Each end of a hammer mill's rotor runs in a split bearing housing, and this shelf carries it outside the end wall. Two per mill, 40 a year. x is measured from the chamber's middle, y from the shaft, z from the base's underside.

- Wall face: x = 790. Housing seat: z = 785.
- Housing foot 120 x 410 mm, centred at x = 930, with M24 bolts at y = ±175.
- Supports welded below: ribs at y = ±55 to ±75, braces from y = ±303, all out to x = 1,000.
- Blocks at the foot's ends: M10 at x = 900 and 960, y = ±215.
- Hood, reaching x = 1,035 and y = ±259: M8 at x = 840 and 985, y = ±246.
- A sensor cable rises at x = 815, y = -280.

The rotor puts 6.6 kN on each bearing. If an end hammer breaks off, 13.7 kN more rotates at 1,785 rpm. Both seats must lie in one plane.

Two bearings 1,860 mm apart need seats in one plane, and welding pulls plates out of line. So the shelf is plasma-cut from 40 mm S355 and welded in. After stress relief both shelves are faced to 38 mm and drilled in one setting.

With a hammer lost, the rotating force lifts, presses and tips the housing, as the shaft runs 152 mm above the shelf. With bolts 350 mm apart, that puts at most 13.7 x √(0.5² + (152 / 350)²) = 9.1 kN on each side. Half the rotor's load, 3.3 kN, leaves a pull of 5.8 kN on a bolt, or adds up to a push of 12.4 kN. Between rib and brace the plate spans 228 mm. Taken as a simple beam through the 26 mm bolt hole, with the whole push at its middle, it sees 12,400 x 228 / 4 / (219 x 38² / 6) = 13.4 MPa. The thickness therefore serves stiffness and deep threads: the M8 and M10 holes, 22 and 26 mm deep, stay blind.

The shelf is 1,020 mm wide at the wall, which gives a long weld, and tapers to 752 mm at x = 1,035, where the hood ends. A 20 mm hole passes the cable.

The part in CadQuery (millimetres):

```python
"""Bearing shelf. Drawn at the end away from the motor; the other is the same, turned half round.

Its top takes a split bearing housing of size 526, and is z = 0 here: 785 above the base's underside.
"""

import cadquery as cq

WALL_X = 790
SHELF_T = 38
SHELF_X = 1035
SHELF_Y = (510, 376)
SHELF_CABLE_HOLE, SHELF_CABLE_AT = 20, (815, -280)
BEARING_X = 930
BEARING_BOLT_Y = 175
BEARING_FOOT = (410, 120, 50)
LOCATING_BLOCK, BLOCK_SCREW_X = (100, 20, 20), 30
HOOD_Y = 229
HOOD_FOOT = 30
HOOD_SCREW_X = (840, 985)


def grid(us, vs):
    return [(u, v) for u in us for v in vs]


def either(size):
    return -size, size


CLEAR = {4: 4.5, 5: 5.5, 6: 6.6, 8: 9, 10: 11, 12: 13.5, 16: 17.5, 20: 22, 24: 26}  # clearance holes
BLIND = {5: 12, 6: 17, 8: 22, 10: 26, 12: 30, 20: 45, 24: 60}  # depths of blind tapped holes, to the drill's point
BLOCK_Y = (BEARING_FOOT[0] + LOCATING_BLOCK[1]) / 2
HOOD_SCREW_Y = HOOD_Y + HOOD_FOOT / 2 + 2

shelf = (
    cq.Workplane("XY")
    .polyline([(WALL_X, -SHELF_Y[0]), (SHELF_X, -SHELF_Y[1]), (SHELF_X, SHELF_Y[1]), (WALL_X, SHELF_Y[0])])
    .close()
    .extrude(-SHELF_T)
    .pushPoints(grid([BEARING_X], either(BEARING_BOLT_Y)))
    .hole(CLEAR[24])
    .pushPoints([SHELF_CABLE_AT])
    .hole(SHELF_CABLE_HOLE)
    .pushPoints(grid(HOOD_SCREW_X, either(HOOD_SCREW_Y)))
    .hole(8, BLIND[8])  # M8
    .pushPoints(grid([BEARING_X + x for x in either(BLOCK_SCREW_X)], either(BLOCK_Y)))
    .hole(10, BLIND[10])  # M10 for the locating blocks
)

result = shelf
```
